Each stator tooth of a 200 V servo motor needs a former that carries its coil and insulates it from the steel, 144,000 a year. The tooth is 6.6 wide and its stack 80.15 long; measured from the motor's axis, the former can lie between radius 25.8 and the yoke's flat at 41.2, and it shares each slot with a neighbour 30 degrees round, with a 0.25 mm film between them. It is wound on a spindle under tension with 18 turns of wire, 1.64 mm over the enamel, in layers of 8, 6 and 4, and then pushed on the tooth from outside. A circuit board must rest 11 mm behind the stack, a clamp plate lies 10 mm in front of it, and the winding runs hot, well above 100 °C.

A closed bobbin has no seam for a voltage to creep through, so I mould it in one piece, in PPS with 40% glass: stiff under winding tension, heat resistant, and able to fill 1 mm walls.

The tunnel is 6.7 wide and 80.55 long. Two cores with 0.5 degrees of draft form it and meet in the middle. The body is 8.7 wide, and its ends are rounded to 2.4 mm so that the wire bends without kinking; they are hollowed underneath.

The cheeks reach the film on both sides. From the third layer to the yoke the path is 1.7 mm along the outer cheek plus 1.0 over its edge, 2.7 in all. The inner cheek stands 7.5 mm beyond the stack at both ends. The outer one stands 8.5 in front, clear of the plate, and 11 behind, where it carries the board.

The part in CadQuery (millimetres):

```python
"""Tooth insulator. A bobbin in one piece, shut all round the tooth on the x axis; from any turn to the iron it is 2.5 or more round its cheeks."""

import math
import cadquery as cq

STATOR_D = 92
TEETH = 12
SHEET = 0.35
SHEETS = 229
STACK_L = round(SHEET * SHEETS, 2)
TOOTH_W = 6.6
TOOTH_FROM = 25.8
TOOTH_TO = 41.2
BOBBIN_WALL, BOBBIN_PLAY, BOBBIN_END_PLAY, BOBBIN_DRAFT = 1, 0.05, 0.2, 0.5
SADDLE_R, SADDLE_HOLLOW = 2.4, (4.4, 1.2)  # under the end turns; its hollow: wide, high
INNER_CHEEK, OUTER_CHEEK, CHEEK_R = (7.5, 7.5), (8.5, 11), 2  # how far they stand beyond the stack: front, rear
SEPARATOR_T = 0.25
BOBBIN_W = TOOTH_W + 2 * (BOBBIN_PLAY + BOBBIN_WALL)


def tan(degrees):
    return math.tan(math.radians(degrees))


def beside_slot(x, wide):
    """Where a strip of that width, down the middle of a slot, has its edge."""
    return x * tan(180 / TEETH) - wide / 2 / math.cos(math.pi / TEETH)


def across_tooth(x):
    """A plane across the tooth on the x axis, about the middle of the stack."""
    return cq.Plane(origin=(x, 0, STACK_L / 2), xDir=(0, 1, 0), normal=(1, 0, 0))


def bobbin_tunnel(way):
    """The room of one of the two cores that meet in the middle of the bobbin."""
    middle, long = (TOOTH_FROM + TOOTH_TO) / 2, STACK_L + 2 * BOBBIN_END_PLAY
    deep = middle - TOOTH_FROM + 1
    grow = deep * tan(BOBBIN_DRAFT)
    wide = TOOTH_W + 2 * BOBBIN_PLAY
    room = (
        cq.Workplane(across_tooth(middle))
        .rect(wide, long)
        .workplane(offset=way * deep)
        .rect(wide + 2 * grow, long + 2 * grow)
        .loft(ruled=True)
    )
    wide, high = SADDLE_HOLLOW[0], long + 2 * SADDLE_HOLLOW[1]
    near = cq.Sketch().rect(wide, high).vertices().fillet(1)
    far = cq.Sketch().rect(wide + 2 * grow, high + 2 * grow).vertices().fillet(1 + grow)
    hollow = (
        cq.Workplane(across_tooth(middle))
        .placeSketch(near, far.moved(cq.Location(cq.Vector(0, 0, way * deep))))
        .loft(ruled=True)
    )
    return room.union(hollow)


def bobbin_cheek(back, face, beyond):
    """It reaches the separator on both sides, and thins toward them."""
    half, front, rear = beside_slot(min(back, face), SEPARATOR_T), -beyond[0], STACK_L + beyond[1]
    lean = math.copysign(half - BOBBIN_W / 2, back - face) * tan(BOBBIN_DRAFT)
    side = [(back, half), (face + lean, half), (face, BOBBIN_W / 2)]
    edge = [(half, front + half * tan(1)), (half, rear - half * tan(1))]
    outline = (
        cq.Workplane("YZ")
        .polyline([(0, front), *edge, (0, rear), *[(-y, z) for y, z in edge[::-1]]])
        .close()
        .extrude(STATOR_D)
        .edges("|X")
        .edges("<Y or >Y")
        .fillet(CHEEK_R)
    )
    return (
        cq.Workplane("XY", origin=(0, 0, front - 1))
        .polyline([*side, *[(x, -y) for x, y in side[::-1]]])
        .close()
        .extrude(rear - front + 2)
        .intersect(outline)
    )


back = TOOTH_TO - BOBBIN_PLAY
bobbin = (
    cq.Workplane(across_tooth(TOOTH_FROM))
    .rect(BOBBIN_W, STACK_L + 2 * (BOBBIN_END_PLAY + SADDLE_R))
    .extrude(back - TOOTH_FROM)
    .edges("|X")
    .fillet(SADDLE_R)
    .union(bobbin_cheek(TOOTH_FROM, TOOTH_FROM + BOBBIN_WALL, INNER_CHEEK))
    .union(bobbin_cheek(back, back - BOBBIN_WALL, OUTER_CHEEK))
)
for way in (1, -1):
    bobbin = bobbin.cut(bobbin_tunnel(way))

result = bobbin
```
